Please design the bearing for the inner end of a chuck's key-driven pinion. It turns by hand only, but under 3.8 kN.

Distances are radial from the chuck's axis; heights are from the pinion's axis, positive toward the jaws. The pinion's journal is 8.95 mm across, from 26 to 36 mm, with a 0.4 mm fillet where its teeth begin. The bearing sits in a nest 16 mm wide, with an end wall at 25.9 mm, 3 mm corner radii there and a floor at height -7.5. A fixed flat face at height 8.5 overlaps it out to 27.2 mm radius. From 28.8 mm outward a ring turns at height 8.55; beyond 36 mm its teeth come down to 5.6. Oil arrives through the gap between the two.

It must lift out by hand for cleaning. 400 a year.

Slow turning under high load suits bronze. CuSn12 sees 3,800 / (9 x 9) = 47 N/mm² here. A block milled from bar and reamed to 9 mm needs no press fit: it is 15.95 mm wide and 15.9 mm high, a slip fit that the nest keeps from turning.

Two corners are rounded to 3 mm to match the nest. The block is 9.9 mm long and stops at 35.9 mm radius, just short of the pinion's teeth. Its flat end would still foul the toothed ring at the sides, where the ring curves in to about 35.1 mm. A rebate 1.2 mm deep, above height 4, clears it. This opens the top of the bore slightly over that length.

A 0.5 mm chamfer on the bore clears the journal's fillet. A 3 mm hole from the front face, 6.4 mm from the toothed end, overlaps the oil gap and feeds the journal.

The part in CadQuery (millimetres):

```python
"""Inner bearing.

The origin lies on the pinion's axis, at the bearing's toothed end, 35.9 mm from the chuck's axis.
The heights named _Z count from a plane 19 mm behind the pinion's axis, toward the jaws.
"""

import cadquery as cq

EDGE = 0.5
HUB_Z = 27.5
PLAY = 0.05  # of the journals, the thrust faces and the slip fits
TOE = 36
PINION_Z = 19
STUB_D = 9
STUB_END = 26
NEST_W, NEST_R, NEST_Z = 16, 3, 11.5  # room for the inner bearing
INNER_X = TOE - 2 * PLAY
INNER_BEARING = dict(bore=STUB_D, width=NEST_W - PLAY, length=INNER_X - STUB_END, radius=NEST_R,
                     rear=NEST_Z + PLAY - PINION_Z, front=HUB_Z - PLAY - PINION_Z, rebate=4, rebate_l=1.2)
OIL_HOLE_X = 29.5  # in the inner bearing, under the oil channel
OIL_WAY_D = 3
UP = (True, True, False)


def make_bearing(bore, width, length, radius, rear, front, rebate, rebate_l, oil_hole=None):
    """z runs along the bore, away from the pinion's teeth; x points toward the jaws."""
    block = (
        cq.Workplane("XY")
        .center((rear + front) / 2, 0)
        .box(front - rear, width, length, centered=UP)
        .faces(">Z").edges("|X").fillet(radius)
        .faces("<Z").workplane(origin=(0, 0, 0))
        .cskHole(bore, bore + 2 * EDGE, 90)
    )
    block = block.cut(
        cq.Workplane("XY")
        .center(rebate + width / 2, 0)
        .box(width, 2 * width, rebate_l, centered=UP)
    )
    if oil_hole:
        block = block.cut(
            cq.Workplane("YZ", origin=(front, 0, oil_hole))
            .circle(OIL_WAY_D / 2)
            .extrude(-front)
        )
    return block


result = make_bearing(**INNER_BEARING, oil_hole=INNER_X - OIL_HOLE_X)
```
